Bearing block for the thumb's swing axis, which also closes the side of a robot hand's wrist. Datum: mounting face; x from the hand's middle to the thumb, y back, z up.

- Thumb shaft: 5 mm, upright at x 22, y -13.5, in two bushes 7 mm outside and 8 long, with 1 mm flanges. The flanges face each other, 8.5 mm apart about z 29.3.
- Wrist plate: pocket x 31.4 to 39.6, y -11.1 to 7, floor z 6; M3 screws from below at x 35.5, y -3.3 and 3.7.
- Cover: opening y -11 to 7, up to z 50; M1.6 screws from the front at x 36.5, z 10.5 and 21.5.
- Outer face flush with the hand: x 42 up to z 32, swelling to 46 at z 46.
- Load: 2.1 N m tilting the shaft, and 250 N sideways at z 29.3.
- 200 a year.

Both bushes must stay in line, so one milled piece holds them. Two arms, 7 mm thick, reach from a column on the foot to the shaft, and one 7 mm bore runs through both.

The bushes' middles are 16.5 mm apart. Tilting puts 2.1 / 0.0165 = 127 N on each and the side force another 125 N. That makes 252 N on 5 x 8 mm, or 6.3 MPa, which a lined bronze bush bears. The arms end in a 5.2 mm radius, so 1.7 mm of metal surrounds each bush. The bushes are pressed in from between the arms, and their flanges take the thumb's thrust.

The foot stands in the plate's pocket with 0.1 mm of play and has M3 threads 6.2 mm deep. The outer face follows the wrist's curve up to z 50; above the arms only a thin skin goes on. 7075-T6 keeps the small threads sound.

The part in CadQuery (millimetres):

```python
"""Swing seat. The side of the wrist by the thumb."""

import math
import cadquery as cq

GAP = 0.1  # play between the back face and the end of the cover's opening
PITCH = {1.6: 0.35, 2: 0.4, 2.5: 0.45, 3: 0.5, 4: 0.7}  # ISO 261 coarse
PLATE_T = 7
WRIST = 42  # half width
PALM = 46  # the same above the heel
HEEL_Z = (32, 46)  # the wrist swells into the palm between these heights
SEAM_Y = 7
INSIDE_X = 44
FRONT_SCREWS = ((36.5, 10.5), (36.5, 21.5))
LEDGE_Y = -11
PANEL_Z = 50  # up to here the swing seat is the side of the wrist
SWING_AT = (22, -13.5, 29.3)
SWING_BUSH = (7, 8, (10, 1))
SEAT_GAP = 5.25
SEAT_LUG = 7


def polar(radius, degrees, about=(0, 0)):
    return about[0] + radius * math.cos(math.radians(degrees)), about[1] + radius * math.sin(math.radians(degrees))


def tapped(body, d, workplane, points, depth):
    """Blind threads, drilled two pitches deeper."""
    holes = workplane.pushPoints(points)
    thread = holes.circle(d / 2).extrude(depth)
    drill = holes.circle((d - PITCH[d]) / 2).extrude(depth + 2 * PITCH[d], combine=False)
    return body.cut(thread).cut(drill)


def plan_at(z):
    """A section of wrist or palm between its straight sides."""
    swell = min(max((z - HEEL_Z[0]) / (HEEL_Z[1] - HEEL_Z[0]), 0), 1)
    half = WRIST + (PALM - WRIST) * (1 - math.cos(math.pi * swell)) / 2
    return cq.Wire.makePolygon([(0, -20, z), (half, -20, z), (half, 20, z), (0, 20, z)], close=True)


SEAT_FOOT, SEAT_SCREWS = (31.5, 39.5, LEDGE_Y, SEAM_Y - GAP), ((35.5, -3.3), (35.5, 3.7))
FOOT_Z = PLATE_T - 1  # the foot stands in a pocket of the wrist plate

x, y, z = SWING_AT
x0, x1, y0, y1 = SEAT_FOOT
top = z + SEAT_GAP + SEAT_LUG

palm_skin = cq.Workplane(obj=cq.Solid.makeLoft([plan_at(height) for height in range(4, 62, 2)]))
fork = (
    cq.Workplane("XZ", origin=(0, y1, 0))
    .polyline([
        (x0, PLATE_T + 0.3),
        (50, PLATE_T + 0.3),
        (50, PANEL_Z),
        (INSIDE_X - 0.5, PANEL_Z),
        (INSIDE_X - 0.5, top),
        (x0, top),
    ])
    .close()
    .extrude(y1 - y0)
    .intersect(palm_skin)
)

foot = (
    cq.Workplane("XY", origin=((x0 + x1) / 2, (y0 + y1) / 2, FOOT_Z))
    .rect(x1 - x0, y1 - y0)
    .extrude(PLATE_T + 0.3 - FOOT_Z)
    .edges("|Z")
    .fillet(1.7)
)
fork = fork.union(foot)

lug = (
    cq.Workplane("XY")
    .moveTo(x0 + 2, y0)
    .lineTo(x0 - 2.5, y0)
    .lineTo(*polar(5.2, -28, (x, y)))
    .threePointArc((x - 5.2, y), polar(5.2, 135, (x, y)))
    .lineTo(x0, 3)
    .lineTo(x0, y1)
    .lineTo(x0 + 2, y1)
    .close()
    .extrude(SEAT_LUG)
    .edges(cq.selectors.NearestToPointSelector((x0 - 2.5, y0, SEAT_LUG / 2)))
    .fillet(5.2)
    .edges(cq.selectors.NearestToPointSelector((x0, 3, SEAT_LUG / 2)))
    .fillet(5.2)
)
for low in (z + SEAT_GAP, z - SEAT_GAP - SEAT_LUG):
    fork = fork.union(lug.translate((0, 0, low)))

fork = fork.cut(cq.Workplane("XY").center(x, y).circle(SWING_BUSH[0] / 2).extrude(top + 1))
fork = tapped(fork, 3, cq.Workplane("XY", origin=(0, 0, FOOT_Z)), SEAT_SCREWS, 6.2)
fork = tapped(fork, 1.6, cq.Workplane("ZX", origin=(0, y0, 0)), [(v, u) for u, v in FRONT_SCREWS], 4.6)

result = fork
```
